- Holds one end of a sprung cage rod on a drone's guard. 24 per craft in many directions, 2,880 a year; one shape should serve all.
- Datum: screw axis on the seating face; x toward the rod, z away from the seat; mm.
- Seat: flat, with an M3 screw through it. Some seats lie in a round recess 13.8 across.
- Each seat has a second hole, 2.1 to 2.3 across and at least 2 deep, at x 5.3. Its place sets the rod's direction.
- Rod: 2.5 mm glass fibre, which must not work loose. It leaves at 29° to the seat, from about x 24, z 13.
- The bent rod loads the anchor for good with up to 0.6 N m.
- Wet rock dust, knocks, -20 to +55 °C.

At 2,880 a year a small mould pays, and glass-filled nylon is stiff enough to hold a bent rod.

The anchor is a round eye, 13 mm across and 4 thick, with a barrel rising from it at 29°. A 2 mm pin under the eye, 1.8 long, drops into the seat and fixes the heading. The different directions are therefore in the seats, and all anchors stay alike.

Where the barrel leaves the eye it is a flat oval, about 7.7 x 4.4 mm, with a section modulus near 14.6 mm³. The rod's 0.6 N m gives about 40 MPa there. That is fine for a short load on this nylon, but it never lets go, so creep must be tested warm.

The rod sits 11 mm deep in a 2.7 mm hole, which leaves 0.1 mm all round for adhesive. A slanted hole would need a moving core, so the hole is drilled afterwards in a jig, and the mould opens straight.

The part in CadQuery (millimetres):

```python
"""Rod anchor."""

import math
import cadquery as cq

M3_CLEAR = 3.4
ROD_D = 2.5
ANCHOR_D, ANCHOR_T, ANCHOR_RISE, ANCHOR_ROOT, BARREL_D, BARREL_L, ROD_SEAT = 13, 4, 29, (6, 3), 5.6, 21, 11
ANCHOR_PIN, ANCHOR_PIN_AT = (2, 1.8), 5.3  # under the barrel: it sets the heading

RISE = math.radians(ANCHOR_RISE)
BARREL = cq.Plane(
    origin=(ANCHOR_ROOT[0], 0, ANCHOR_ROOT[1]),
    xDir=(0, 1, 0),
    normal=(math.cos(RISE), 0, math.sin(RISE)),
)

base = (
    cq.Workplane("XY")
    .circle(ANCHOR_D / 2)
    .extrude(ANCHOR_T)
    .faces(">Z")
    .edges()
    .fillet(1.2)
    .faces(">Z")
    .workplane(origin=(0, 0, ANCHOR_T))
    .hole(M3_CLEAR)
)

sections = [
    cq.Workplane(BARREL).workplane(offset=-1.5).ellipse(4.2, 1.9).val(),
    cq.Workplane(BARREL).workplane(offset=7).circle(BARREL_D / 2 + 0.2).val(),
    cq.Workplane(BARREL).workplane(offset=BARREL_L).circle(BARREL_D / 2 - 0.3).val(),
]
barrel = cq.Workplane(obj=cq.Solid.makeLoft(sections))

rod_hole = (
    cq.Workplane(BARREL)
    .workplane(offset=BARREL_L - ROD_SEAT)
    .circle((ROD_D + 0.2) / 2)
    .extrude(ROD_SEAT)
)

pin = cq.Workplane("XY").center(ANCHOR_PIN_AT, 0).circle(ANCHOR_PIN[0] / 2).extrude(-ANCHOR_PIN[1])

result = base.union(barrel).cut(rod_hole).union(pin)
```
